Two 14.6 kg batteries stand back to back in a cargo drone, and a bar that turns between them keeps both in. This part carries that bar on the battery socket below. From the socket's top face: M5 threads 11 mm deep lie 19 mm to each side of the turning axis; the batteries' noses leave a gap 20 mm wide and end 51.5 mm up; the bar's underside must run at 52.5 mm. The bar is 22 mm high with a 14 mm bore. A spring plunger in it has a 5 mm pin, 10 mm above its underside, that reaches to 4 mm from the axis and must lock the bar at every quarter turn. With the aircraft on its back, both batteries hang on the bar with 290 N. One is needed per aircraft, 200 a year, for use in rain.

The gap sets the width: 18 mm leaves 1 mm to each battery. A foot 52 × 18 × 8 mm takes the two M5 screws, and a column 22 mm long rises from it to the bar's underside, leaving room beside it for the screw heads.

On top stands a 13.9 mm spigot, 0.1 mm free in the bar. It is 22.2 mm high, so a washer screwed onto it holds the bar down without clamping it. That M5 screw can carry the 290 N, at about 20 MPa. The plunger's pin takes them first, since it has only 0.1 mm of play up and down in its hole, and the bar 0.2 mm under the washer. Even 5 mm out from the plunger's body, they bend the pin with only 120 MPa, little for steel.

Four 5.2 mm holes round the spigot take the plunger. They are 3.5 mm deep, just past the pin's reach. The tapping hole from the top stops 1 mm above them.

The post is milled from 6061, which is ample for these loads, and anodised against the weather.

The model, in CadQuery:

```python
"""Latch post. Stands on the battery socket between the batteries; z = 0 is the bar's underside, 52.5 above the socket's top face."""

import cadquery as cq

PACK_NOSE = 690
DOCK_TOP = 640
DOCK_GAP = 1.5
LATCH_Z, LATCH_H, LATCH_HALF, LATCH_SPIGOT, LATCH_CATCH_Z = PACK_NOSE + 1, 22, (9, 20), 14, 10
LATCH_FOOT, LATCH_SCREW_X = (26, 8), 19
CATCH_PIN = 5
CATCH_HOLE = CATCH_PIN + 0.2
THREAD = {3: (0.5, 2.5, 3.4), 4: (0.7, 3.3, 4.5), 5: (0.8, 4.2, 5.5), 6: (1, 5, 6.6), 8: (1.25, 6.8, 9), 10: (1, 9, 11), 12: (1.75, 10.2, 13.5), 16: (1.5, 14.5, 17.5)}
BOTH = (-1, 1)


def block(x0, x1, y0, y1, z0, z1, radius):
    return (
        cq.Workplane("XY", origin=(x0, y0, z0))
        .box(x1 - x0, y1 - y0, z1 - z0, centered=False)
        .edges("|Z")
        .fillet(radius)
    )


LATCH_FLOOR = DOCK_TOP - DOCK_GAP - LATCH_Z
INDEX_DEPTH = 3.5, 0.3 * CATCH_HOLE     # and the drill's point

half, foot = LATCH_HALF[0], LATCH_FLOOR + LATCH_FOOT[1]
post = block(-LATCH_FOOT[0], LATCH_FOOT[0], -half, half, LATCH_FLOOR, foot, 3)
post = post.union(block(-11, 11, -half, half, foot, 0, 3))
post = post.union(cq.Workplane("XY").circle(LATCH_SPIGOT / 2 - 0.05).extrude(LATCH_H + 0.2))

rim = LATCH_SPIGOT / 2
index_hole = (
    cq.Workplane("XZ", origin=(0, 0, LATCH_CATCH_Z))
    .moveTo(rim, 0)
    .lineTo(rim, CATCH_HOLE / 2)
    .lineTo(rim - INDEX_DEPTH[0], CATCH_HOLE / 2)
    .lineTo(rim - sum(INDEX_DEPTH), 0)
    .close()
    .revolve(360, (0, 0), (1, 0))
)
for k in range(4):
    post = post.cut(index_hole.rotate((0, 0, 0), (0, 0, 1), 90 * k))

# Blind thread, drilled two pitches deeper.
pitch, drill, clearance = THREAD[5]
post = post.faces(">Z").workplane(origin=(0, 0, 0)).cboreHole(drill, 5, 7, depth=7 + 2 * pitch)

post = (
    post.faces("<Z")
    .workplane(origin=(0, 0, 0))
    .pushPoints([(way * LATCH_SCREW_X, 0) for way in BOTH])
    .hole(clearance, LATCH_FOOT[1])
)

result = post
```
